In every ordinary joint of a crawler chain, 3,660 times a year, this part turns on a 44 mm pin and is what the sprocket's 70 mm wide teeth push against, with up to 160 kN. From the chain's middle, it is held in 66 mm eyes of two links between 51 and 83 mm on each side, and beyond them it thrusts against lands on the next links, 89 mm out, with 0.3 mm of play at each end. A polyurethane seal from 50.5 to 62 mm in diameter presses on each of its end faces to keep grit out and grease in.

The part wears outside on the teeth, inside on the pin and at the ends on lands and seals, yet must not crack when a tooth hits it. I make it of 16MnCr5, case hardened for a hard skin on a tough core, bored from tube and ground inside and out.

The length is 2 × (89 − 0.3) = 177.4 mm. The outside is 66.09 mm, a press fit in the eyes, with a short lead-in at each end. The bore is 44.5 mm, which leaves room for grease round the pin. At full pull the pin bears on it with 160,000 / (44 × 177) = 21 MPa.

If one tooth took the whole pull, the bushing would bend between its eyes at about 180 MPa. The chamfers at bore and rim are small, so the end face stays flat from 46.5 to 64 mm and the seal lies wholly on it.

CAD program (OpenSCAD, mm):

```openscad
// Chain bushing.

$fn = 96;

PRESS = 0.09;
END_PLAY = 0.3;
BUSHING_D = 66;
BUSHING_BORE = 44.5;
LINK_JOINT = [83, 85];
LAND_DEPTH = 4;
BUSHING_LENGTH = 2 * (LINK_JOINT[1] + LAND_DEPTH - END_PLAY);

// A half section from the middle outward, with its mirror image before it.
function both_ends(half) = concat(
    [for (i = [len(half) - 1 : -1 : 0]) [half[i][0], -half[i][1]]],
    half
);

// The chamfered mouth of a bore that opens upward at z.
function mouth(d, z, chamfer = 1) = [[d / 2 + chamfer, z], [d / 2, z - chamfer]];

// The lead-in of a chain bushing, and the mouth of its bore.
function bushing_end(length) = concat(
    [[(BUSHING_D + PRESS) / 2, length / 2 - 1.5], [BUSHING_D / 2 - 1, length / 2]],
    mouth(BUSHING_BORE, length / 2)
);

module bushing(length) {
    rotate_extrude()
        polygon(both_ends(bushing_end(length)));
}

bushing(BUSHING_LENGTH);
```
